Electricians open this outer cover of a 100 A circuit breaker to fit accessories, and it must stay attached while open; it also frames the handle and carries the labels. From the centre of the breaker's back (x across, y toward supply, z outward), it lies on the case at z 60, held by two 2.9 mm tapping screws at x ±12.5, y 35.5, and turns in 2.7 mm holes at y -57.5, z 57, in side faces 69.9 mm apart. A fixed vault, 18.8 mm wide and 38.2 mm in radius about y -5, z 30, rises through it, and a lower one, 31.8 mm wide and 35.5 mm in radius about the same axis, rises under it; the handle, 8.6 mm wide, swings 15.5° each way about that axis and reaches 56.5 mm from it, and a 4.2 x 3 mm button stands at x 7.7, y -23.1, up to z 73.2. A spring holds the button's hook against the cover at z 70.3. The case screws lie in 7 mm wells at x ±12.5, y ±46.5, which the cover leaves open. The case is 75 mm wide, the whole breaker may be 95 mm deep, and 200,000 covers are made a year.

The cover has to hinge without extra parts, so two arms carry moulded pivots that snap into the case. Flame-retardant polycarbonate is tough enough for that. Each 2.2 mm arm springs out 1.25 mm over about 12.5 mm, a strain of 1.5 × 2.2 × 1.25 / 12.5² = 2.6%, and a chamfer on the pivot leads it in.

It is injection moulded with walls of mostly about 2 mm. An arched nose, 22 mm wide, clears the vault. Its window is about 11 x 30.5 mm, for the handle's full swing. With the handle at ON, leaning toward the supply, its tip is about 74 mm from the hinge and the window's far edge only 70 mm, so the breaker must be off or tripped before the cover can open. Round the window a collar reaches down to 0.2 mm from the vault; without it, a gap of 4 mm or more would lead from the window under the cover. At the corner beside the button, the room for the button cuts through the collar, and a gap about 3 mm wide and high still leads under the cover; it does not keep a thin wire out.

The button has its own opening. On the side away from the hinge it is relieved on an arc about the hinge, so the cover swings clear of the button.

The two screw heads sink below the surface on 1.5 mm of plastic. Fields 0.5 mm deep take the labels.

The model, in CadQuery:

```python
"""Front cover."""

import cadquery as cq

WIDTH = 75
DEPTH = 60
PITCH = 25
SIDES = (-1, 1)
SEAM, DRAFT = 42, 0.6
CHAMBER_Y = 46.5
CASE_SCREWS = [(i * PITCH / 2, j * CHAMBER_Y) for i in SIDES for j in SIDES]
COVER_SCREWS = [(i * PITCH / 2, 35.5) for i in SIDES]
COVER_SEAT = 61.5
FRONT_Y, FRONT_Z, FRONT_WALL = 45, 64, 2
PANEL_X, PANEL_Y, PANEL_Z = 35, (-26, 25), 68
NOSE_X, NOSE_END_Z, NOSE_Z = 11, 72, 74.3
WINDOW_X, WINDOW_Y, LABEL_DEPTH = 5.5, (-20.5, 10), 0.5
HINGE_X, HINGE_Y, HINGE_Z, HINGE_R, PIVOT_D = 35.3, -57.5, 57, 3, 2.4
SWING_R = 39.7  # the cover clears the button as it swings open
CAP_X = 7.7
CAP_Y = -23.1
CAP_W = 4.2
CAP_L = 3
STEM_Y = -22.8
BUTTON_TOP = 70.3
SKIRT_R = 36
DOME_W = 18.8
DOME_R = SKIRT_R + 2.2
YOKE = (-5, 30)


def prism(xs, ys, start, end, r=0, taper=DRAFT):
    """Extrudes a rectangle from one level to another; it narrows by the draft on the way."""
    sketch = cq.Sketch().rect(abs(xs[1] - xs[0]), abs(ys[1] - ys[0]))
    if r:
        sketch = sketch.vertices().fillet(r).reset()
    centre = (sum(xs) / 2, sum(ys) / 2, start)
    return cq.Workplane("XY", origin=centre).placeSketch(sketch).extrude(end - start, taper=taper)


def about(centre, width):
    return centre - width / 2, centre + width / 2


def nose(drop):
    """The arched surround of the handle, extruded straight across the poles."""
    low, high = PANEL_Y
    return (
        cq.Workplane("YZ", origin=(-15, 0, 0))
        .moveTo(low, NOSE_END_Z - drop)
        .threePointArc(((low + high) / 2, NOSE_Z - drop), (high, NOSE_END_Z - drop))
        .lineTo(high, DEPTH)
        .lineTo(low, DEPTH)
        .close()
        .extrude(30)
    )


low, high = PANEL_Y
cover = (
    prism(about(0, WIDTH), about(0, 2 * FRONT_Y), DEPTH, FRONT_Z)
    .faces(">Z")
    .edges("|X")
    .chamfer(2.8)
)
panel = (
    prism(about(0, 2 * PANEL_X), PANEL_Y, FRONT_Z, PANEL_Z, 0.8, taper=3)
    .faces(">Z")
    .edges()
    .fillet(0.6)
)
surround = prism(about(0, 2 * NOSE_X), PANEL_Y, DEPTH + FRONT_WALL, 76, 0.8).intersect(nose(0))
cover = cover.union(panel).union(surround)

# hollow inside
vault = prism(about(0, 2 * NOSE_X - 3), (low + 1.8, high - 1.8), DEPTH, 76, 1).intersect(nose(FRONT_WALL))
cover = (
    cover.cut(prism(about(0, WIDTH - 2 * FRONT_WALL), about(0, 2 * FRONT_Y - 7), DEPTH, FRONT_Z - FRONT_WALL, 1))
    .cut(prism(about(0, 2 * (PANEL_X - FRONT_WALL)), (low + 1.8, high - 1.8), DEPTH, PANEL_Z - FRONT_WALL, 1))
    .cut(vault)
)

# round the window, down to the vault
collar = prism(about(0, 2 * WINDOW_X + 3), (WINDOW_Y[0] - 1.3, WINDOW_Y[1] + 1.5), 76, FRONT_Z, 1).intersect(nose(1))
dome = (
    cq.Workplane("YZ", origin=(-(DOME_W + 0.4) / 2, *YOKE))
    .circle(DOME_R + 0.2)
    .extrude(DOME_W + 0.4)
)
cover = (
    cover.union(collar)
    .cut(dome)
    .cut(prism(about(0, 2 * WINDOW_X + 0.1), WINDOW_Y, 76, DEPTH, 0.6))
)

for side in SIDES:  # sunk fields for the labels
    cover = cover.cut(
        prism((side * (NOSE_X + 0.6), side * (PANEL_X - 1.2)), WINDOW_Y, PANEL_Z, PANEL_Z - LABEL_DEPTH)
    )
field = prism(about(0, 2 * NOSE_X - 1.6), (WINDOW_Y[1] + 1, high - 4), 76, PANEL_Z).cut(nose(LABEL_DEPTH))
cover = cover.cut(field)

# room for the button
swing = cq.Workplane("YZ", origin=(0, HINGE_Y, HINGE_Z)).circle(SWING_R).extrude(15)
relief = (
    prism((WINDOW_X - 0.5, 10), (CAP_Y, CAP_Y + 6), DEPTH, NOSE_Z)
    .intersect(swing)
    .union(prism((3.1, WINDOW_X), (CAP_Y, WINDOW_Y[0] + 0.8), DEPTH, PANEL_Z))
)
cover = (
    cover.cut(prism((3.1, 10), (STEM_Y - 2.2, STEM_Y + 1.2), DEPTH, BUTTON_TOP))
    .cut(prism(about(CAP_X, CAP_W + 0.3), about(CAP_Y, CAP_L + 0.3), BUTTON_TOP, 76, 0.6, taper=0))
    .cut(relief)
)

# screws
front = cq.Workplane("XY", origin=(0, 0, FRONT_Z))
bosses = (
    cq.Workplane("XY", origin=(0, 0, FRONT_Z - 1))
    .pushPoints(COVER_SCREWS)
    .circle(9 / 2)
    .extrude(DEPTH - FRONT_Z + 1, taper=DRAFT)
)
cover = (
    cover.union(bosses)
    .cut(front.pushPoints(COVER_SCREWS).circle(6.4 / 2).extrude(COVER_SEAT - FRONT_Z, taper=DRAFT))
    .cut(front.pushPoints(COVER_SCREWS).circle(3.2 / 2).extrude(DEPTH - FRONT_Z))
    .cut(front.pushPoints(CASE_SCREWS).circle(7.1 / 2).extrude(DEPTH - FRONT_Z, taper=DRAFT))
)

# hinge arms with their pivots
under = HINGE_Z - HINGE_R
arm = (
    cq.Workplane("YZ")
    .polyline([(-32, DEPTH), (-39, under), (HINGE_Y - HINGE_R, under), (HINGE_Y - HINGE_R, DEPTH)])
    .close()
    .extrude(40)
    .edges("|X")
    .edges("<Y")
    .fillet(HINGE_R - 0.1)
)
pivot = (
    cq.Workplane("YZ", origin=(HINGE_X - 1.6, HINGE_Y, HINGE_Z))
    .circle(PIVOT_D / 2)
    .extrude(2.6)
    .faces("<X")
    .edges()
    .chamfer(0.5)
)
hinge = prism((HINGE_X, WIDTH / 2), (-67, 0), DEPTH, SEAM).intersect(arm).union(pivot)
cover = cover.union(hinge).union(hinge.mirror("YZ"))

result = cover
```
